This is the outer case of a magnetic door lock. It holds the magnet and passes the door's pull to a block at each end.

Datum: centre of the open front; x along, y inward, z up. The mounting plate lies below.
- Contents: magnet and end blocks, 31 mm wide, seated 19 mm deep; the blocks' outer ends are at x ±85.
- M2.5 countersunk screws, heads 4.7 mm: top at x ±80, y 6; top and bottom at x ±30.5, y 10.25.
- M4 bolts at x ±80, y 13.5 pass through the bottom. A 3 mm key reaches them from the top; their 7 mm heads must stay captive.
- Grommet for an 8 mm hole in a 1.5 mm panel: bottom, x 61, y 10.25.
- The armature stops at y −1.5 and must not touch the case.
- Load: 1,765 N toward the front, from the four middle screws and a bead of epoxy between the magnet and the case's back wall.
- Room: 175 × 36 mm. Indoors; visible.
- 50,000 a year.

Everything inside shares one width and depth, so a constant channel does the job: 6063-T6, extruded, sawn to 170 mm, drilled from both sides and anodised.

The grommet sets the 1.5 mm wall. The inside is 31.1 mm wide, giving 0.05 mm of play a side. A 0.3 mm relief at the root of the top wall lets that wall spring to a full-size block.

The countersinks open to 5.6 mm and put the screw heads just below the surface. The 4.8 mm key holes pass the key but not the bolt heads.

With the whole pull put at the middle screws, the channel bends between them and the end bolts under 883 N × 49.5 mm, which gives about 150 MPa at the wall edges beside the screw holes. The alloy yields at 170 MPa or more, so the walls should not get thinner. The front edge ends at y 0, 1.5 mm clear of the armature.

The model, in CadQuery:

```python
"""Housing."""

import cadquery as cq

LENGTH, DEPTH, WALL, EDGE_R = 170, 20.5, 1.5, 0.5
FILL_H = 31
PLAY = 0.05
INNER_H, INNER_D = FILL_H + 2 * PLAY, DEPTH - WALL
HEIGHT = INNER_H + 2 * WALL
RELIEF, RELIEF_Y, RELIEF_RAMP = 0.3, 13, 1          # at the outer wall's root, so that it springs to a full-size block or core
SCREW_CLEAR, SCREW_SINK = 2.9, 5.6
END_X, END_SCREW_Y, CORE_SCREW_X, MID_Y = 80, 6, 30.5, DEPTH / 2
END_XS, CORE_SCREW_XS = (-END_X, END_X), (-CORE_SCREW_X, CORE_SCREW_X)
BOLT_Y, KEY_HOLE = 13.5, 4.8
BOLT_CLEAR = 4.8
GROMMET_HOLE = 8
GROMMET_X = 61

OUTER_SIDE = cq.Workplane("XY", origin=(0, 0, HEIGHT / 2))
MOUNTING_SIDE = cq.Workplane(cq.Plane(origin=(0, MID_Y, -HEIGHT / 2), xDir=(1, 0, 0), normal=(0, 0, -1)))
MOUNTING_WALL_INSIDE = cq.Workplane("XY", origin=(0, 0, -INNER_H / 2))


def channel():
    z = INNER_H / 2
    section = [
        (0, HEIGHT / 2),
        (DEPTH, HEIGHT / 2),
        (DEPTH, -HEIGHT / 2),
        (0, -HEIGHT / 2),
        (0, -z),
        (INNER_D, -z),
        (INNER_D, z + RELIEF),
        (RELIEF_Y + RELIEF_RAMP, z + RELIEF),
        (RELIEF_Y, z),
        (0, z),
    ]
    return (
        cq.Workplane("YZ")
        .polyline(section).close()
        .extrude(LENGTH / 2, both=True)
        .edges("|X").fillet(EDGE_R)
    )


# Two core screws on the outer side and two on the mounting side
housing = (
    channel()
    .copyWorkplane(OUTER_SIDE)
    .pushPoints([(x, END_SCREW_Y) for x in END_XS] + [(x, MID_Y) for x in CORE_SCREW_XS])
    .cskHole(SCREW_CLEAR, SCREW_SINK, 90, depth=WALL)
    .pushPoints([(x, BOLT_Y) for x in END_XS])
    .hole(KEY_HOLE, WALL)
    .copyWorkplane(MOUNTING_SIDE)
    .pushPoints([(x, 0) for x in CORE_SCREW_XS])
    .cskHole(SCREW_CLEAR, SCREW_SINK, 90, depth=WALL)
    .copyWorkplane(MOUNTING_WALL_INSIDE)
    .pushPoints([(x, BOLT_Y) for x in END_XS])
    .hole(BOLT_CLEAR, WALL)
    .pushPoints([(GROMMET_X, MID_Y)])
    .hole(GROMMET_HOLE, WALL)
)

result = housing
```
